On a solar toy car the panel's tray pivots on a ball above the motor's rear end. This part carries the ball and, with a lower half, covers the wiring. Datum: the motor's axis at its rear face.

- Ball: 6 mm, centred 3.6 mm behind and 16.5 mm above. The tray tips 32° sideways, so the stem stays under 3 mm across at the ball.
- Motor: a rear boss 5.2 mm across, 3 long. At the top is a notch 4.1 mm wide, where the 1.2 mm rear wall ends 9.75 mm up. A pocket in front of that wall, 1.45 mm long, drops to 8.85 mm.
- Lower half: meets it at axis height. Its two ribbed bores grip 1.7 mm pins, 6.6 mm to each side, 3.6 behind and 3.3 to 6.2 below.
- Strap tails 1.8 mm thick lie on a floor 3.3 mm below, over those bores.
- Leads in 2.2 mm sleeves run rearward 8.8 mm to each side.
- Socket friction 12 N mm; pull-off 15 N.
- 100,000 a year, fitted by a child.

Ball, pins and cover can be one ABS moulding if the mould parts through the ball's centre. The pins lie in that same plane, 3.6 mm behind the motor, so ball, stalk and pins all release without undercuts.

The ball's neck is 2.6 mm and thickens to a 3.1 mm stalk. At 12 N mm it sees 12/1.73 = 7 MPa, which ABS carries easily.

A hook 4 mm wide reaches over the motor's rear wall and drops 0.9 mm in front of it; the mould needs a small slide there. A half-round seat of 5.24 mm closes on the boss. The hook keeps the cap from sliding off rearward. The tray's upward pull goes through the pins into the lower half.

Two posts of 2.6 mm end 1.5 mm below the seam and so hold the strap's tails on their floor. The 1.7 mm pins go on from there through the tails. Beside each post a small bead pinches the lead's sleeve, so a tug stops there and not at the solder.

The part in build123d (millimetres):

```python
"""Upper cap. Drawn along x, parted through ball and pins.
The origin is on the motor's axis, 45.4 mm in front of its rear face; x runs rearward, z up."""

from math import radians, sqrt, tan
from build123d import *

BALL_X, BALL_Z = 49, 16.5  # the ball's centre
DRAFT, LEAD_IN = 1, 0.3
MOTOR_X = 17.5
CAN_L = 26.5
BELL_FLANGE = 1.4
BELL_WALL = 1.2
MOTOR_L = CAN_L + BELL_FLANGE
TAIL_D, TAIL_L = 5.2, 3  # the rear bearing's boss
KEY_W, KEY_L, KEY_T = 4, 2.6, 1.2  # the hook: width, reach, thickness over the wall
HOOK_DROP, HOOK_PLAY = 0.9, 0.05
CAP_FROM, CAP_TO = MOTOR_X + MOTOR_L, 53.6
BAR_HALF, BAR_H, BAR_R, BAR_LEAN, SEAM = 11.5, 4.4, 0.9, 0.15, 0.3
LEG_HALF, LEG_H, LEG_R = 3.9, 11, 1.5
LEG_SLANT = (50.2, 6.6)  # the slanted rear facet: where it leaves the top, and how high it meets the back
LEG_ARCH = 70  # on the upper half that facet is so many degrees of a cone
CAP_WALL = 1
PORT_IN, PORT_OUT, PORT_H = 4.1, 10.2, 3.3
PIN_Y = 6.6
PIN_D = 1.7
POST_D = 2.6
PIN_BOSS_H = 6.2
PINCH_R = 0.5  # a bead in each port pinches the lead's sleeve against the post, behind the solder joint
TAIL_SEAT = TAIL_D + 0.04  # the halves close round the motor's rear boss
HOOK_TIP, HOOK_FACE = LEG_H - KEY_T - HOOK_DROP, CAP_FROM - BELL_WALL - HOOK_PLAY
STALK_D, STALK_FOOT_D = 3.1, 4.2
BALL_D, NECK_D, NECK_L = 6, 2.6, 3.7  # NECK_L: from the ball's centre to the full stalk
STRAP_T = 1.8
UP = (Align.CENTER, Align.CENTER, Align.MIN)
SLANT = tan(radians(DRAFT))


def outline(corners):
    """A face through (x, y) or (x, y, corner radius)."""
    with BuildSketch(mode=Mode.PRIVATE) as sketch:
        with BuildLine():
            Polyline(*[c[:2] for c in corners], close=True)
        make_face()
        for x, y, radius in (c for c in corners if len(c) > 2 and c[2]):
            fillet(sketch.vertices().sort_by_distance((x, y, 0))[0], radius)
    face = sketch.sketch_local.face()
    return face if face.normal_at().Z > 0 else -face


def mirrored(half):
    """A whole outline from the half that has x >= 0."""
    return [*half, *[(-x, *rest) for x, *rest in reversed(half) if x]]


def cap_section(shrink, groove=0.0):
    """Half of the cross, in y and z; every side but the seam lies `shrink` further in. `groove` bevels the seam's edge."""
    bar, high, leg, top = BAR_HALF - shrink, BAR_H - shrink, LEG_HALF - shrink, LEG_H - shrink
    seam = [(bar - groove, 0), (bar, groove)] if groove else [(bar, 0)]
    return outline(mirrored([*seam, (bar - BAR_LEAN, high, BAR_R), (leg, high), (leg - SLANT * LEG_H, top, LEG_R)]))


def port_section(side, grow):
    return outline([(side * (PORT_IN - grow), -1), (side * (PORT_OUT + grow), -1), (side * (PORT_OUT + grow), PORT_H + grow), (side * (PORT_IN - grow), PORT_H + grow)])


def slanted_facet(side):
    return outline([(LEG_SLANT[0], side * LEG_H), (CAP_TO, side * LEG_SLANT[1]), (CAP_TO + 1, side * LEG_SLANT[1]), (CAP_TO + 1, side * (LEG_H + 1)), (LEG_SLANT[0], side * (LEG_H + 1))])


def hook_section(side, top):
    """A hook that reaches over the end bell's wall and drops in front of it."""
    front, under = CAP_FROM - KEY_L, LEG_H - KEY_T
    corners = [(CAP_FROM + 0.5, top), (front, top, 0.3), (front + 0.1, HOOK_TIP), (HOOK_FACE - LEAD_IN, HOOK_TIP), (HOOK_FACE, HOOK_TIP + LEAD_IN), (HOOK_FACE, under), (CAP_FROM + 0.5, under)]
    return outline([(x, side * z, *radius) for x, z, *radius in corners])


stations = [(x, SLANT * abs(x - BALL_X)) for x in (CAP_FROM, BALL_X, CAP_TO)]
hollow_end = CAP_TO - CAP_WALL - 0.2
with BuildPart() as cap:
    for x, draft in stations:
        with BuildSketch(Plane.YZ.offset(x)):
            add(cap_section(draft, SEAM))
    loft(ruled=True)
    with BuildSketch(Plane.XZ.rotated((-LEG_ARCH / 2, 0, 0))):
        add(outline([(LEG_SLANT[0] - 1, LEG_H + 1), (CAP_TO, sqrt(LEG_SLANT[1] ** 2 + LEG_HALF ** 2)), (CAP_TO, LEG_H + 1)]))
    revolve(axis=Axis.X, revolution_arc=LEG_ARCH, mode=Mode.SUBTRACT)
    # ports for the leads and the strap's tails
    for side in (1, -1):
        for x, draft in stations:
            with BuildSketch(Plane.YZ.offset(x)):
                add(port_section(side, draft))
        loft(ruled=True, mode=Mode.SUBTRACT)
    # seat on the motor's rear boss, and a hollow in the leg
    with BuildSketch(Plane.XY):
        seat = TAIL_SEAT / 2
        add(outline([(CAP_FROM, 0), (CAP_FROM, seat + LEAD_IN), (CAP_FROM + LEAD_IN, seat), (CAP_FROM + TAIL_L, seat), (hollow_end, seat - 0.2), (hollow_end, 0)]))
    revolve(axis=Axis.X, mode=Mode.SUBTRACT)
    with BuildPart(mode=Mode.PRIVATE) as hollow:
        with BuildSketch(Plane.YZ.offset(CAP_FROM)):
            with Locations((0, seat + CAP_WALL)):
                Rectangle(2 * (LEG_HALF - CAP_WALL - 0.2), HOOK_TIP - seat - CAP_WALL - 0.1, align=(Align.CENTER, Align.MIN))
        extrude(amount=hollow_end - CAP_FROM, taper=DRAFT)
        with BuildSketch(Plane.XZ):
            with Locations((-CAP_WALL, -CAP_WALL / 2)):
                add(slanted_facet(1))
        extrude(amount=BAR_HALF, both=True, mode=Mode.SUBTRACT)
    add(hollow.part, mode=Mode.SUBTRACT)
    with BuildSketch(Plane.XZ):
        add(hook_section(1, LEG_H - stations[0][1]))
    extrude(amount=KEY_W / 2, both=True)
    # stalk and ball
    with BuildSketch(Plane.XZ):
        stalk = [(0, LEG_H - 1.3), (STALK_FOOT_D / 2, LEG_H - 1.3), (STALK_D / 2, LEG_H + 1.1), (STALK_D / 2, BALL_Z - NECK_L), (NECK_D / 2, BALL_Z - BALL_D / 2 + 0.2), (NECK_D / 2, BALL_Z), (0, BALL_Z)]
        add(outline([(BALL_X + r, z) for r, z in stalk]))
    revolve(axis=Axis((BALL_X, 0, 0), (0, 0, 1)))
    with Locations((BALL_X, 0, BALL_Z)):
        Sphere(BALL_D / 2)
    # two posts hold the strap's tails down; their pins go through the tails into the lower half
    with BuildPart(mode=Mode.PRIVATE) as post:
        with BuildSketch(Plane.XZ):
            foot, end = STRAP_T - PORT_H, -PIN_BOSS_H - LEAD_IN
            add(outline([(0, end), (PIN_D / 2 - LEAD_IN, end), (PIN_D / 2, end + LEAD_IN), (PIN_D / 2, foot), (POST_D / 2, foot), (POST_D / 2, PORT_H + 0.3), (0, PORT_H + 0.3)]))
        revolve(axis=Axis.Z)
    with Locations((BALL_X, PIN_Y, 0), (BALL_X, -PIN_Y, 0)):
        add(post.part)
    with Locations((BALL_X, PORT_OUT, 0), (BALL_X, -PORT_OUT, 0)):
        Cylinder(PINCH_R, PORT_H + 0.3, align=UP)

result = cap.part
```
